The joint between a motor's terminal box and its lid has to keep out dust and splashed coolant, and to do so again after an electrician has opened it. The rim is 82 x 64 mm with 4 mm corner radii, and its walls are 3.5 mm wide. Four M4 lid screws stand on 73 x 55 mm, where the box's land widens to a radius of 4.5 mm round each. Stops on the lid, reaching 1.8 mm from each screw's centre and out to the corner, hold the gap at 1 mm. Inside the rim the lid has a lip, which passes each screw at 5.6 mm. The motor's warmth reaches the joint, and 5,000 are needed a year.

With the gap fixed at 1 mm, the free choice is how thick and how soft. I take closed-cell silicone sponge 1.5 mm thick: it is squeezed by a third, takes up the unevenness of two cast, painted faces, and springs back when the lid comes off. A steel-rule die cuts it from sheet.

The strip follows the rim at its full 3.5 mm width. At the corners it passes inside the screws and leaves the corner itself open, with a 2.25 mm radius about each screw, so the sponge stays 0.45 mm clear of the metal stops. The screw holes then lie outside the seal and need none of their own. Round each screw the strip is just under 3 mm wide, and just over 2 mm of that is gripped between lid and box, the narrowest sealing width in the joint. The lid's lip keeps it from slipping inward.

CAD program (FreeCAD, mm):

```python
"""Lid gasket."""

import math

import FreeCAD as App
import Part
from FreeCAD import Vector

GASKET = 1.5
CLEAR = {3: 3.4, 4: 4.5, 5: 5.5}
MOUTH_R = 4  # corners of the opening under the lid
BOX_W = 82
BOX_L = 64
BOX_R = 4
BOX_WALL = 3.5
LID_SCREWS = (73, 55)
LID_NOTCH_R = 5.2


def corners(width, length):
    return [(sx * width / 2, sy * length / 2) for sx, sy in ((1, 1), (-1, 1), (-1, -1), (1, -1))]


def rounded_block(x, y, width, length, radius):
    """A gasket-thick block centred on x, y, with its upright edges rounded."""
    block = Part.makeBox(width, length, GASKET, Vector(x - width / 2, y - length / 2, 0))
    upright = [e for e in block.Edges if e.BoundBox.ZLength > GASKET / 2]
    return block.makeFillet(radius, upright)


def corner_lobes(places, radius):
    """A round end about each corner screw, running out through both sides of its corner."""
    return [
        rounded_block(
            x + 2 * radius * x / abs(x), y + 2 * radius * y / abs(y), 6 * radius, 6 * radius, radius
        )
        for x, y in places
    ]


def on_circle(centre, radius, angle):
    return centre + Vector(radius * math.cos(angle), radius * math.sin(angle), 0)


def box_opening(lobe=4.5):
    """The box's mouth, between its four screw columns."""
    screw = Vector(LID_SCREWS[0] / 2, LID_SCREWS[1] / 2, 0)
    reach = lobe + MOUTH_R

    # centres of the rounds that lead from the straight sides into the notch
    x = BOX_W / 2 - BOX_WALL - MOUTH_R
    y = BOX_L / 2 - BOX_WALL - MOUTH_R
    side = Vector(x, screw.y - math.sqrt(reach**2 - (screw.x - x) ** 2), 0)
    end = Vector(screw.x - math.sqrt(reach**2 - (screw.y - y) ** 2), y, 0)
    a = math.atan2(screw.y - side.y, screw.x - side.x)
    b = math.atan2(screw.y - end.y, screw.x - end.x)

    # three arcs in a row: round, notch about the screw, round
    corner = [
        on_circle(side, MOUTH_R, 0),
        on_circle(side, MOUTH_R, a / 2),
        on_circle(side, MOUTH_R, a),
        on_circle(screw, lobe, math.pi + (a + b) / 2),
        on_circle(end, MOUTH_R, b),
        on_circle(end, MOUTH_R, (b + math.pi / 2) / 2),
        on_circle(end, MOUTH_R, math.pi / 2),
    ]

    runs = []
    for sx, sy in corners(2, 2):
        run = [Vector(sx * p.x, sy * p.y, 0) for p in corner]
        if sx * sy < 0:
            run.reverse()
        runs.append(run)

    edges = []
    for i, run in enumerate(runs):
        for j in (0, 2, 4):
            edges.append(Part.Arc(run[j], run[j + 1], run[j + 2]).toShape())
        edges.append(Part.LineSegment(run[-1], runs[(i + 1) % 4][0]).toShape())
    return Part.Face(Part.Wire(edges)).extrude(Vector(0, 0, GASKET))


gasket = rounded_block(0, 0, BOX_W, BOX_L, BOX_R)
gasket = gasket.cut(box_opening(lobe=LID_NOTCH_R))
for lobe in corner_lobes(corners(*LID_SCREWS), CLEAR[4] / 2):
    gasket = gasket.cut(lobe)

result = gasket.removeSplitter()
Part.show(result)
```
